Each leg of a welding table ends in an open steel tube, 50 mm square with a 2 mm wall. We need the piece that closes it and holds the levelling foot. It is welded to the tube, centred on its axis.

The foot has an M12 x 1.75 stem on that same axis, which passes right through and can rise inside the tube. From below, a jam nut, 18 mm across flats, is tightened against your piece. The foot pushes up with 2.4 kN. Users turn it under the empty table, so the thread has to survive years of dust and adjusting. The thread should be at least 0.8 of the stem's diameter long. It must not rust. Make it for 1200 legs a year.

Load from the foot presses this plate against the end of the tube, so the weld only has to keep it in place. S355 plate of 10 mm gives a thread 0.83 diameters long, nearly six turns, without a separate nut.

Taken as a strip resting on two walls 48 mm apart, the plate sees 2400 N x 48 mm / 4 = 29 Nm across a section of 48 x 10 mm beside the hole. That is about 36 N/mm², a tenth of yield.

It is 60 mm square, which leaves 5 mm round the tube for the weld bead, and its corners are rounded to 5 mm. The blank is laser cut and tumbled. The hole is drilled and tapped only after welding, so that heat cannot distort the thread, and it is masked when the leg is powder coated against rust. Masking leaves the thread bare, so it is greased before the foot is screwed in, and again whenever the grease has dried out or been wiped off.

The model, in build123d:

```python
"""Base plate. Tapped for the foot, which presses it against the end of the leg."""

from build123d import *

BASE_T = 10
PLATE_R = 5
BASE_PLATE = 60
STEM_D = 12
length = BASE_PLATE
width = BASE_PLATE
thickness = BASE_T
holes = {STEM_D: [(0, 0)]}

with BuildPart() as flat:
    with BuildSketch():
        RectangleRounded(length, width, PLATE_R)
        for d, places in holes.items():
            with Locations(places):
                Circle(d / 2, mode=Mode.SUBTRACT)
    extrude(amount=thickness)

result = flat.part
```
